Close the underside of a benchtop robot's base with a panel that carries 2.5 kg of electronics and comes off with them while the feet stay on the base. Indoors, 400 a year.

Datum: middle of the base's rear edge, x right, y rearward, mm. The rim is 480 x 478, 25 above the bench.

- Feet, 28 across: (±217, −31), (±217, −410)
- M4 threads in rim: x ±228; y −97, −177, −297, −445
- Rear panel's M4 nuts, above: x 0, ±165; y −20.5
- Boards, M3 hole grids: 110 x 70 about (−145, −125), (−145, −215), (−145, −305); 140 x 90 about (0, −385); 110 x 130 about (−18, −200)
- Supplies, M3 threads underneath: 66 x 78 grid about (155, −200); (165, −330), (165, −370)
- Filter and relay lugs, M4, screwed from above: (80, −80), (140, −80); (72, −224), (72, −316)
- Console, fitted before the panel: its floor and sides reach under the base's front as far back as y −465, the sides up to 1 below the rim

A rear fan needs air openings near drivers and supplies.

Everything lies on one plane, so a flat laser-cut sheet does it, galvanised because it needs no paint and gives bare metal for earthing. It measures 468 x 460 mm and stays inside the rim. Its front edge, at y −464, clears the console by 1 mm, and the console's floor lies under the gap left at the front.

The feet must stay on the base, so the panel passes over them with 29.5 mm holes, 0.75 mm clear all round. That leaves only 2.25 mm of sheet at the sides, which carries no load.

Thickness is 1.9 mm. Taken as a strip on a 456 mm span, it sags 1.2 mm under 25 N of electronics and its own 30 N, both spread over it; 1.21 mm sheet, itself 19 N, would sag 3.8 mm.

Where a screw comes from below, the hole is plain: 4.5 mm for rim and rear panel, 3.4 mm for the supplies. Boards and lugs are screwed from above, so their holes take pressed-in M3 standoffs (4.2 mm) and M4 clinch nuts (5.4 mm).

Twenty-four slots of 30 x 6 mm, about 41 cm² in all, lie in front of the drivers and around the small supply, where nothing covers them.

The part in CadQuery (millimetres):

```python
"""Bottom panel."""

import cadquery as cq

THICK_SHEET = 1.9
CLEARANCE = {3: 3.4, 4: 4.5, 5: 5.5, 6: 6.6}
CLINCH_HOLE = {3: 4.2, 4: 5.4}
RIB_Y = (-97, -177, -297, -410)
FOOT_HOLE = 29.5
FEET = [(x, y) for x in (-217, 217) for y in (-31, -410)]
PANEL_SCREWS = [(x, y) for x in (-228, 228) for y in (*RIB_Y[:3], -445)]
PANEL_W, PANEL_Y = 468, (-464, -4)
BOARD_INSET = 5
DRIVER_SIZE, DRIVERS_AT = (120, 80), [(-145, y) for y in (-125, -215, -305)]
MAIN_SIZE, MAIN_AT = (150, 100), (0, -385)
IO_SIZE, IO_AT = (120, 140), (-18, -200)
SUPPLY_AT = (155, -200)
SUPPLY_HOLES = [(x, y) for x in (-33, 33) for y in (-39, 39)]
LOGIC_AT = (165, -350)
LOGIC_HOLES = [(0, -20), (0, 20)]
FILTER_AT = (110, -80)
FILTER_HOLES = [(-30, 0), (30, 0)]
RELAY_AT = (72, -270)
RELAY_HOLES = [(0, -46), (0, 46)]
VENT, VENTS = (30, 6), [(x, y) for x in range(116, 201, 12) for y in (-440, -299)] + [(x, -400) for x in range(-188, -103, 12)]
REAR_SCREWS = [(x, -20.5) for x in (-165, 0, 165)]
SIDES = (-1, 1)


def grid(a, b):
    """The four corners of an a x b rectangle."""
    return [(i * a / 2, j * b / 2) for i in SIDES for j in SIDES]


def shifted(points, by):
    return [(x + by[0], y + by[1]) for x, y in points]


def board_holes(size):
    return grid(size[0] - 2 * BOARD_INSET, size[1] - 2 * BOARD_INSET)


BOARD_POSTS = [p for size, at in [*((DRIVER_SIZE, at) for at in DRIVERS_AT), (MAIN_SIZE, MAIN_AT), (IO_SIZE, IO_AT)] for p in shifted(board_holes(size), at)]
UNIT_SCREWS = shifted(SUPPLY_HOLES, SUPPLY_AT) + shifted(LOGIC_HOLES, LOGIC_AT)
LUG_SCREWS = shifted(FILTER_HOLES, FILTER_AT) + shifted(RELAY_HOLES, RELAY_AT)

panel = (
    cq.Workplane("XY")
    .moveTo(0, sum(PANEL_Y) / 2)
    .rect(PANEL_W, PANEL_Y[1] - PANEL_Y[0])
    .extrude(-THICK_SHEET)
    .edges("|Z")
    .fillet(8)
)

holes = [(FEET, FOOT_HOLE), (PANEL_SCREWS + REAR_SCREWS, CLEARANCE[4]), (UNIT_SCREWS, CLEARANCE[3]), (BOARD_POSTS, CLINCH_HOLE[3]), (LUG_SCREWS, CLINCH_HOLE[4])]
for points, d in holes:
    panel = panel.pushPoints(points).hole(d)

panel = panel.pushPoints(VENTS).slot2D(*VENT, angle=90).cutBlind(-THICK_SHEET)

result = panel
```
